The tray is the body of a hopping robot's torso. Datum: centre of its underside; x right, y rear, z up; mm.

- Seven battery packs, 70 × 21 × 34, 110 g each, stand on edge round it, centred at (±36, −84), (±84, ±36) and (0, 84). Each has a 1.5 pad behind it; one strap holds all.
- Hip below: M3 screws at x ±6.5, y −22.1 and 45.9; pegs 5.6 across, 2 high, at (0, −12.1) and (0, 35.9).
- Boards on M3 screws. At z 15: x ±38, y 13 and 65. At z 9: x −39.5 and 55.5, y −51.5 and −16.5; (±10, 0); (−55, 21 and 55).
- Lid at z 36, on 30 mm spacers at (±65, ±65). Handle screws, M3, at (±65, ±11.5).
- Leads leave downward along y −61 and at (−62, −47) and (−28, 2). A 16 mm strap passes at (44, −67.5).
- The hip pushes up with 150 N at each landing. At each lift-off it pulls down, as the leg runs against its end stop with 250 N, or 410 N if the stop's rubber is cold or aged; the tray takes at most that.
- Indoors; two a year.

Two a year cannot pay for a mould, so the tray is a PETG filament print, built floor down so that walls, posts and bosses need no support.

The box is 144 mm square, which leaves 1.5 mm for the pads behind the packs. Its walls are 2 mm and its floor 4 mm, because the floor takes the hip's push and pull. The packs stand on a 2 mm ledge outside, between 7 mm posts; only the side pairs have no post at their rear end, where the strap holds them.

The floor flexes at each landing while the boards hold the tops of their bosses. The bosses are therefore cones, 16 mm at the root and 8 mm at the top, which spreads the bending over broad layers. The floor's seven spare 3.4 mm holes stay clear of these roots. There is none at (56, −24), where it would cut 2.2 mm into the root of the boss at (55.5, −16.5).

The hip's threaded inserts go in from above and rest on a step, so the screws pull them tighter. One peg sits in a round hole and the other in a 7 mm slot, so a small error in their distance does no harm.

Leads pass a 68 × 10 mm slot and two 12 mm holes, with posts beside them for cable ties.

CAD program (FreeCAD, mm):

```python
"""Tray. Open box for the boards, with ledges and corner posts outside for the packs."""

import FreeCAD as App
import Part
from FreeCAD import Vector

INSERT_D, INSERT_L = {2: 3, 2.5: 3.5, 3: 4}, 4  # brass inserts; a heat-set one is drawn at the size of its hole, which its knurl melts into
M3_CLEAR = 3.4
SERVO_W = 35.6
SERVO_FLANGE = 16
SERVO_FACE = 17.8
HORN_FACE = 21
SPACER_T = 2
ARM_FACE = HORN_FACE + SPACER_T
IDLER_STACK = ARM_FACE - SERVO_FACE
FRAME_T = 1.5
FRAME_GAP = 0.5
FRAME_WEB = SERVO_W / 2 + FRAME_GAP + FRAME_T
ROLL_SERVO_Y = FRAME_WEB + SERVO_FLANGE
ROLL_FRONT, ROLL_REAR = -FRAME_WEB - IDLER_STACK, ROLL_SERVO_Y + ARM_FACE
ROLL_MID = (ROLL_FRONT + ROLL_REAR) / 2
HIP_SCREW_X, HIP_SCREW_Y = 6.5, 34
PEG_D = 6
PEG_Y = 24
PEG_SLOT_L = 7
TRAY_SHIFT = 5  # to the rear, which balances the torso over the pitch axis
PAD_MID = ROLL_MID - TRAY_SHIFT
TRAY_W, TRAY_H, TRAY_WALL, TRAY_FLOOR = 144, 36, 2, 4
LEDGE_W, LEDGE_T, POST_W = 16, 2, 7
LID_SCREW = 65
STANDOFF_L = 30
BOSS_OD, BOARD_Z, COMPUTER_Z, HIP_BOSS_H = 8, 9, 15, 7  # the computer stands high, so that its plugs pass over the other boards
BOSS_ROOT_D, COLUMN_RELIEF_Z = 16, 15
WIRE_SLOT_L, WIRE_SLOT_W, WIRE_SLOT_Y = 68, 10, -61  # passes the JST VH and PH plugs
WIRE_HOLE_D, WIRE_HOLE_AT = 12, (-62, -47)  # passes a servo plug and the encoder's plugs
BUS_HOLE_AT, WIRE_EDGE = (-28, 2), 0.8
TIE_POST_D = 5
TIE_POST_H = 13
TIE_REACH = 10
SPARE_HOLES = [(-56, -24), (-56, 8), (56, 8)] + [(x, y) for x in (-37, 37) for y in (-4, 26)]  # none at (56, -24), where it would cut into the root of a driver board's boss
PACK_L = 70
PACK_GAP = 2
CROSS_X, CROSS_W, CROSS_SLOT_Y, CROSS_SLOT_W = 44, 16, -67.5, 3
HANDLE_SCREW_Y = 11.5
COMPUTER_AT = (0, 39)
COMPUTER_HOLES = (76, 52)
DRIVER_AT = (8, -34)
DRIVER_HOLES = (95, 35)
IMU_HOLES = (20, 0)
CONVERTER_AT = (-55, 38)
CONVERTER_HOLES = (0, 34)
SIDES = (-1, 1)


def grid(centre, pitch):
    """The corners of a hole pattern; two points where one pitch is zero."""
    return sorted({(centre[0] + i * pitch[0] / 2, centre[1] + j * pitch[1] / 2) for i in SIDES for j in SIDES})


def prism(points, direction):
    """A closed polygon, extruded."""
    return Part.Face(Part.makePolygon(points + points[:1])).extrude(direction)


def block(x, y, width, depth, height, z=0, radius=0):
    """A box centred on x, y that stands on z, with its upright edges rounded to the radius."""
    box = Part.makeBox(width, depth, height, Vector(x - width / 2, y - depth / 2, z))
    if radius:
        box = box.makeFillet(radius, [e for e in box.Edges if e.BoundBox.ZLength > height / 2])
    return box


def slot(x, y, length, width, height, z=0):
    """A slot along x, centred on x, y, with its overall length."""
    r, half = width / 2, (length - width) / 2
    a, b = Vector(x - half, y - r, z), Vector(x + half, y - r, z)
    c, d = Vector(x + half, y + r, z), Vector(x - half, y + r, z)
    edges = [
        Part.LineSegment(a, b).toShape(),
        Part.Arc(b, Vector(x + half + r, y, z), c).toShape(),
        Part.LineSegment(c, d).toShape(),
        Part.Arc(d, Vector(x - half - r, y, z), a).toShape(),
    ]
    return Part.Face(Part.Wire(edges)).extrude(Vector(0, 0, height))


HIP_SCREW_AT = grid((0, PAD_MID), (2 * HIP_SCREW_X, 2 * HIP_SCREW_Y))
LID_SCREW_AT = grid((0, 0), (2 * LID_SCREW, 2 * LID_SCREW))
HANDLE_SCREW_AT = grid((0, 0), (2 * LID_SCREW, 2 * HANDLE_SCREW_Y))
BOARD_SCREW_AT = [(x, y, COMPUTER_Z) for x, y in grid(COMPUTER_AT, COMPUTER_HOLES)] + [(x, y, BOARD_Z) for x, y in grid(DRIVER_AT, DRIVER_HOLES) + grid((0, 0), IMU_HOLES) + grid(CONVERTER_AT, CONVERTER_HOLES)]
TIE_AT = [(s * (WIRE_SLOT_L - WIRE_SLOT_W) / 2, WIRE_SLOT_Y, s) for s in SIDES] + [(*WIRE_HOLE_AT, 1), (*BUS_HOLE_AT, -1)]

inside = TRAY_W - 2 * TRAY_WALL
wall, rim = TRAY_W / 2, TRAY_W / 2 + LEDGE_W
half = [(wall, -rim), (rim, -wall), (rim, wall - POST_W), (wall, wall), (PACK_L / 2 + POST_W, rim)]
outline = half + [(-x, y) for x, y in reversed(half)]
ledge = prism([Vector(x, y, 0) for x, y in outline], Vector(0, 0, LEDGE_T))

posts = [block(s * (TRAY_W + POST_W - 2) / 2, -(TRAY_W + POST_W - 2) / 2, POST_W, POST_W, TRAY_H, radius=1) for s in SIDES]
posts += [block(s * (PACK_L + PACK_GAP + POST_W) / 2, TRAY_W / 2 + POST_W / 2 - 1, POST_W, POST_W + 2, TRAY_H, radius=1) for s in SIDES]
tray = block(0, 0, TRAY_W, TRAY_W, TRAY_H).multiFuse([ledge] + posts).removeSplitter()

columns = [slot(x * (LID_SCREW + 3) / LID_SCREW, y, BOSS_OD + 6, BOSS_OD, TRAY_H, TRAY_FLOOR) for x, y in HANDLE_SCREW_AT]
tray = tray.cut(block(0, 0, inside, inside, TRAY_H, TRAY_FLOOR).cut(columns))

# the handle's front right column grows out of the wall, clear of the driver board's boss
face, reach = inside / 2, BOSS_OD + 2
relief = [(face - reach, TRAY_FLOOR), (face, TRAY_FLOOR), (face, COLUMN_RELIEF_Z), (face - reach, COLUMN_RELIEF_Z + reach)]
tray = tray.cut(prism([Vector(x, -HANDLE_SCREW_Y - BOSS_OD, z) for x, z in relief], Vector(0, 2 * BOSS_OD, 0)))

# ways out for the wires, with broken edges, and a post beside each to tie them to
ways = [slot(0, WIRE_SLOT_Y, WIRE_SLOT_L, WIRE_SLOT_W, TRAY_FLOOR)]
ways += [Part.makeCylinder(WIRE_HOLE_D / 2, TRAY_FLOOR, Vector(x, y, 0)) for x, y in (WIRE_HOLE_AT, BUS_HOLE_AT)]
tray = tray.cut(ways).removeSplitter()
level = [f for f in tray.Faces if f.BoundBox.ZLength < 0.01 and f.CenterOfMass.z < TRAY_H / 2]
tray = tray.makeChamfer(WIRE_EDGE, [e for f in level for w in f.Wires if not w.isSame(f.OuterWire) for e in w.Edges])
ties = [Part.makeCylinder(TIE_POST_D / 2, TIE_POST_H, Vector(x + side * TIE_REACH, y, 0)) for x, y, side in TIE_AT]

# bosses for the lid's standoffs, the hip and the boards
bosses = [block(x * (LID_SCREW + 1) / LID_SCREW, y * (LID_SCREW + 1) / LID_SCREW, BOSS_OD + 2, BOSS_OD + 2, TRAY_H - STANDOFF_L, radius=1) for x, y in LID_SCREW_AT]
tray = tray.multiFuse(ties + bosses).removeSplitter()

# the floor flexes at each hop while the boards hold the bosses' tops, so these are cones, with broad layers at the root
cones = [Part.makeCone(BOSS_ROOT_D / 2, BOSS_OD / 2 + 0.5, HIP_BOSS_H - TRAY_FLOOR, Vector(x, y, TRAY_FLOOR)) for x, y in HIP_SCREW_AT]
cones += [Part.makeCone(BOSS_ROOT_D / 2, BOSS_OD / 2, z - TRAY_FLOOR, Vector(x, y, TRAY_FLOOR)) for x, y, z in BOARD_SCREW_AT]
cones = cones[0].multiFuse(cones[1:]).common(block(0, 0, inside, inside, TRAY_H))
tray = tray.fuse(cones).removeSplitter()

holes = [Part.makeCylinder(INSERT_D[3] / 2, TRAY_H, Vector(x, y, 0)) for x, y, z in BOARD_SCREW_AT]
# the hip's inserts go in from above, so that their screws draw them onto a step
for x, y in HIP_SCREW_AT:
    holes.append(Part.makeCylinder(M3_CLEAR / 2, HIP_BOSS_H, Vector(x, y, 0)))
    holes.append(Part.makeCylinder(INSERT_D[3] / 2, INSERT_L, Vector(x, y, HIP_BOSS_H - INSERT_L)))
holes += [Part.makeCylinder(INSERT_D[3] / 2, INSERT_L + 3, Vector(x, y, TRAY_H - INSERT_L - 3)) for x, y in HANDLE_SCREW_AT]
tray = tray.cut(holes)

openings = [
    Part.makeCylinder(PEG_D / 2, BOARD_Z, Vector(0, PAD_MID - PEG_Y, 0)),
    slot(0, PAD_MID + PEG_Y, PEG_SLOT_L, PEG_D, BOARD_Z).rotated(Vector(0, PAD_MID + PEG_Y, 0), Vector(0, 0, 1), 90),
    slot(CROSS_X, CROSS_SLOT_Y, CROSS_W + CROSS_SLOT_W, CROSS_SLOT_W, BOARD_Z),
]
openings += [Part.makeCylinder(M3_CLEAR / 2, BOARD_Z, Vector(x, y, 0)) for x, y in SPARE_HOLES + LID_SCREW_AT]
tray = tray.cut(openings).removeSplitter()

result = tray
Part.show(result)
```
